Floor of a removable battery pack. Datum: the middle of its underside; x toward the latch.
- The lid is PC-ABS, flame-rated V-0. It has a step 1.2 mm deep, 62.0 × 37.6, for the floor, with a flat ledge 0.5 mm wide and corner radii of 3.6 mm at the front, 0.5 at the rear and 0.4 round the latch, and the joint must be permanent and sweat-tight.
- At the front the step stands back 1.7 mm over a width of 16 mm, to clear a latch.
- A lithium pouch cell, 42 × 30 × 6, lies on the floor, centred at x = 1.5. It must not shift sideways.
- Two contact studs with 2.95 mm shanks pass through at x = -26, y = ±4. Their 4.5 mm flanges rest on the upper face.
- The battery case must be flame-rated V-0.
- Handled daily, sometimes dropped. 300 a year.

The seam has to be permanent and tight against sweat, so floor and lid are welded by ultrasound. That calls for the same plastic on both sides, and with the V-0 rating it settles on PC-ABS. Sintered nylon would not weld to the lid, so even 300 a year justify a mould. The part is flat, and a plain two-plate tool without slides makes it.

The plate is 1.2 mm thick and fills the lid's step, with 0.05 mm round its edge. Its front is notched like the lid, for the latch.

A flat rim on the lid's flat ledge would have nothing to start the melt, and would weld only in patches and let sweat in. So the upper face has an energy director, a triangular ridge right round, 0.3 mm high and 0.35 wide at its foot. Its crest is 0.25 mm in from the plate's edge, and 0.35 at the tight corners, so it meets the ledge all the way. The ridge's section is 0.053 mm², and the gap round the plate's edge has room for 0.06 mm² of melt.

Two ribs, 34 mm long and 1.5 high, stand 0.3 mm from the cell's long sides and keep it from shifting. They are drafted by 1.5 degrees, and on cooling they keep the part on the core. Two 3 mm holes take the studs, which are bonded in.

CAD program (FreeCAD, mm):

```python
"""Battery tray."""

import math
import FreeCAD as App
import Part
from FreeCAD import Vector

PACK_L = 64
PACK_W = 39.6
PACK_WALL = 1.5
PACK_DRAFT = 1.5
TRAY_T = 1.2
LATCH_W = 13.4
LATCH_NOTCH = 1.7
CELL, CELL_X = (42, 30, 6), 1.5
STUD_X = -26
STUD_Y = (4, -4)
STUD_D = 3
RIDGE_W = 0.35  # the energy director, at its foot
RIDGE_H = 0.3
RIDGE_INSET = PACK_WALL - 0.45 + 0.25  # its crest, 0.25 in from the plate's edge
RIDGE_ROOT = 0.1  # how far it is sunk into the plate, for a clean union


def corners(points):
    """A closed outline of (x, y, radius) corners: for each, where its arc starts, passes and ends."""
    out = []
    for before, here, after in zip(points[-1:] + points, points, points[1:] + points[:1]):
        p, radius = Vector(here[0], here[1], 0), here[2]
        a = (Vector(before[0], before[1], 0) - p).normalize()
        b = (Vector(after[0], after[1], 0) - p).normalize()
        half = a.getAngle(b) / 2
        out.append((
            p + a * (radius / math.tan(half)),
            p + (a + b).normalize() * (radius / math.sin(half) - radius),
            p + b * (radius / math.tan(half)),
        ))
    return out


def outline(points):
    """The wire of a polygon with rounded corners."""
    arcs, edges = corners(points), []
    for (start, middle, end), following in zip(arcs, arcs[1:] + arcs[:1]):
        edges.append(Part.Arc(start, middle, end).toShape())
        edges.append(Part.LineSegment(end, following[0]).toShape())
    return Part.Wire(edges)


def pack_outline(inset, notch=None):
    """The battery's plan; with notch, how far it stands back round the latch."""
    x, y, half = PACK_L / 2 - inset, PACK_W / 2 - inset, LATCH_W / 2 + 0.3 + inset
    bay = [(x, -half, 0.4), (x - notch, -half, 0.4), (x - notch, half, 0.4), (x, half, 0.4)] if notch else []
    return [(-x, -y, 0.5), (x, -y, 4.6 - inset), *bay, (x, y, 4.6 - inset), (-x, y, 0.5)]


def rectangle(length, width, centre):
    """A horizontal rectangle's wire, about its centre."""
    x, y = length / 2, width / 2
    return Part.makePolygon([centre + Vector(*p) for p in ((-x, -y, 0), (x, -y, 0), (x, y, 0), (-x, y, 0), (-x, -y, 0))])


# The line of the energy director's crest
crest = outline(pack_outline(RIDGE_INSET, LATCH_NOTCH))
crest.translate(Vector(0, 0, TRAY_T))

# The pack's floor
tray = Part.Face(outline(pack_outline(PACK_WALL - 0.45, LATCH_NOTCH))).extrude(Vector(0, 0, TRAY_T))

ribs = []
rib_h = 1.5
draft = 2 * rib_h * math.tan(math.radians(PACK_DRAFT))
for side in (-1, 1):
    foot = Vector(CELL_X, side * (CELL[1] / 2 + 0.9), TRAY_T)
    ribs.append(Part.makeLoft([
        rectangle(CELL[0] - 8, TRAY_T, foot),
        rectangle(CELL[0] - 8 - draft, TRAY_T - draft, foot + Vector(0, 0, rib_h)),
    ], True, True))

# the energy director, which melts into the weld with the lid
ridge_x, ridge_half = RIDGE_INSET - PACK_L / 2, RIDGE_W / 2 * (1 + RIDGE_ROOT / RIDGE_H)
ridge_y = RIDGE_INSET - PACK_W / 2 + 0.5  # where the crest's first corner starts
profile = Part.makePolygon([
    Vector(ridge_x - ridge_half, ridge_y, TRAY_T - RIDGE_ROOT),
    Vector(ridge_x + ridge_half, ridge_y, TRAY_T - RIDGE_ROOT),
    Vector(ridge_x, ridge_y, TRAY_T + RIDGE_H),
    Vector(ridge_x - ridge_half, ridge_y, TRAY_T - RIDGE_ROOT),
])
ridge = crest.makePipeShell([profile], True, False)

tray = tray.multiFuse(ribs + [ridge]).removeSplitter()
for y in STUD_Y:
    tray = tray.cut(Part.makeCylinder(STUD_D / 2, TRAY_T + 2, Vector(STUD_X, y, -1)))

result = tray
Part.show(result)
```
